Around a 175 mm knife in a grain crusher, this part holds the grain back until it is small enough; the meal must pass a 6 mm round hole. It stands between a floor and a base plate 33 mm apart, which press on it with about 200 N. Radii count from the knife's axis. Bosses on both plates reach out to 89.8 mm inside it, and two on the base come in to 91.2 mm outside it, at 50° to either side of the gate. On the gate's side, a plate 62 mm wide and 1.2 mm thick lies under the base, ends in a straight edge 91 mm from the axis, and can serve to stop rotation. Grain wears the part, and owners replace it. 20,000 are needed yearly.

Perforated strip, rolled into a hoop, gives the most outlet for the least work. It is 1 mm DC01 with zinc, 182 mm outside and 33 mm high, with 0.2 mm of play to the bosses on either face.

Holes of 5 mm keep the meal under the limit. They stand in 70 staggered columns, 8.1 mm apart, in rows 7.2 mm apart; about 30 % of the wall is open, and the webs between holes are still 3.1 mm wide. Only under the notch does the edge narrow to 1.1 mm above the holes; it carries none of the 200 N there.

A notch of 66 x 1.6 mm in the top edge straddles the 62 mm plate. It stops rotation and leaves 0.4 mm above the plate's thickness, so the hoop bears on the base itself.

The strip's end steps outward and is spot-welded over its start, opposite the notch. The lap therefore never comes closer to the knife than the nominal 2.5 mm.

The part in FreeCAD (millimetres):

```python
"""Sieve."""

import math
import FreeCAD as App
import Part
from FreeCAD import Vector

SIEVE_R, SIEVE_H, SIEVE_T = 91, 33, 1
SIEVE_HOLE, SIEVE_COLUMNS, SIEVE_ROWS, SIEVE_ROW, SIEVE_FIRST_ROW = 5, 70, 6, 7.2, -1
SIEVE_JOG, JOG_ANGLE, SIEVE_LAP = 2.1, 150, 4  # a short flat leads the strip's end outside its start, where it laps by some degrees and is spot-welded
SIEVE_NOTCH = (66, 1.6)  # the shallow step in the top edge, which straddles the 62 mm plate under the base

Z = Vector(0, 0, 1)


def on_wall(r, angle, z):
    """A place on a round wall: x along the wall, y up, z outward."""
    around = App.Placement(Vector(), App.Rotation(Z, angle))
    return around * App.Placement(Vector(r, 0, z), App.Rotation(Vector(1, 1, 1), 120))


def sector(r, t, angle, length, z, h):
    """A stretch of round wall, centred on angle and measured along the middle of the sheet."""
    span = math.degrees(length / (r - t / 2))
    base = Vector(0, 0, z)
    piece = Part.makeCylinder(r, h, base, Z, span).cut(Part.makeCylinder(r - t, h, base, Z))
    return piece.rotated(Vector(), Z, angle - span / 2)


def sieve_holes():
    """Angle and height of each hole. The rows are staggered, and the outer ones scallop the edges."""
    return [((k + (1 - row % 2) / 2) * 360 / SIEVE_COLUMNS - 180, SIEVE_FIRST_ROW + row * SIEVE_ROW)
            for row in range(SIEVE_ROWS) for k in range(SIEVE_COLUMNS)]


(length, depth), per_degree = SIEVE_NOTCH, math.radians(SIEVE_R - SIEVE_T / 2)
tail = 180 - JOG_ANGLE + SIEVE_LAP

wall = sector(SIEVE_R, SIEVE_T, (JOG_ANGLE - 180) / 2, (JOG_ANGLE + 180) * per_degree, 0, SIEVE_H)
jog = Part.makeBox(SIEVE_T, SIEVE_JOG, SIEVE_H, Vector(SIEVE_R - SIEVE_T, 0, 0))
jog = jog.rotated(Vector(), Z, JOG_ANGLE)
lap = sector(SIEVE_R, SIEVE_T, tail / 2, tail * per_degree, 0, SIEVE_H)
lap = lap.translated(Vector(0, SIEVE_JOG, 0)).rotated(Vector(), Z, JOG_ANGLE)
sieve = wall.multiFuse([jog, lap]).removeSplitter()

sieve = sieve.cut(sector(SIEVE_R, SIEVE_T, 0, length, SIEVE_H - depth, depth))

hole = Part.makeCylinder(SIEVE_HOLE / 2, 4 * SIEVE_T, Vector(0, 0, -2 * SIEVE_T))
sieve = sieve.cut([hole.transformed(on_wall(SIEVE_R, angle, z).toMatrix()) for angle, z in sieve_holes()])

result = sieve.removeSplitter()
Part.show(result)
```
